- The part keeps a motor's winding off the steel of one stator slot. Twelve a motor, 144,000 a year.
- Slot section, half of it, from the motor's axis along the slot's centre line and across (mm): (25.9, 1.4) at the mouth, (27.05, 3.37), (40.09, 6.86), (41.93, 0).
- The mouth must stay open for the winding needle.
- The stack is 38 mm long. Plastic end plates with the same slot section add 2.2 mm at each end.
- It is pushed in along the slot before winding. The wire is then laid against it under tension.
- 200 V from a switching amplifier; winding at about 113 °C, class B.
- Every tenth of a millimetre here is lost to copper.

Thickness costs copper room, so a moulded lining is out: it could hardly be made thin enough over this length. Polyester film of 0.25 mm insulates well and suits class B. It is cut on a steel-rule die and folded hot.

One sheet runs from one tooth tip round the slot to the other, so no seam faces the steel except at the open mouth. It lies 0.05 mm off the wall, which lets it slide in, and its folds have an inside radius of 0.25 mm.

The length is 42.3 mm. That puts 2.15 mm beyond the steel at each end, inside the end plates, so the path from wire to steel doesn't end at the stack's edge. It is 0.1 mm shorter than stack and plates together, so it needn't stand proud of them.

CAD program (build123d, mm):

```python
"""Slot liner."""

import math
from build123d import *

TEETH, SHEETS, SHEET_T = 12, 76, 0.5
TOOTH_STEP = 360 / TEETH
STACK = SHEETS * SHEET_T
AIR_BORE = 50
TOOTH_WIDE, TOOTH_NECK, YOKE_AT, TIP_AT, MOUTH = 7.5, 27, 40.5, 25.9, 2.8
LINER_T, LINER_PLAY, LINER_R, LINER_END_PLAY = 0.25, 0.05, 0.25, 0.1
END_PLATE = 2.2


def polar(radius, degrees):
    return radius * math.cos(math.radians(degrees)), radius * math.sin(math.radians(degrees))


def turned(point, degrees):
    cos, sin = polar(1, degrees)
    return point[0] * cos - point[1] * sin, point[0] * sin + point[1] * cos


def both_sides(half):
    """An outline that is symmetric about x, counterclockwise, from its upper half listed along +x."""
    return [(x, -y) for x, y in half if y] + half[::-1]


def slot_outline():
    """Half of the slot that lies about +x: mouth, tip, neck, root of the tooth, middle of the yoke."""
    beside = lambda along: turned((along, -TOOTH_WIDE / 2), TOOTH_STEP / 2)
    return [(AIR_BORE / 2 - 1, MOUTH / 2), (TIP_AT, MOUTH / 2), beside(TOOTH_NECK), beside(YOKE_AT), (YOKE_AT / polar(1, TOOTH_STEP / 2)[0], 0)]


LINER_LONG = STACK + 2 * END_PLATE - LINER_END_PLAY


def liner_line(inset):
    """Corners of a line that follows the slot's wall from tip to tip, this far inside it."""
    wall = [Vector(point) for point in both_sides(slot_outline()[1:])]
    normals = [Vector(0, 0, 1).cross(b - a).normalized() for a, b in zip(wall, wall[1:])]
    return [point + (a + b) * inset / (1 + a.dot(b)) for point, a, b in zip(wall, normals[:1] + normals, normals + normals[-1:])]


with BuildPart() as liner:
    with BuildSketch():
        with BuildLine():
            FilletPolyline(*liner_line(LINER_PLAY + LINER_T / 2), radius=LINER_R + LINER_T / 2)
        trace(line_width=LINER_T)
    extrude(amount=LINER_LONG / 2, both=True)

result = liner.part
```
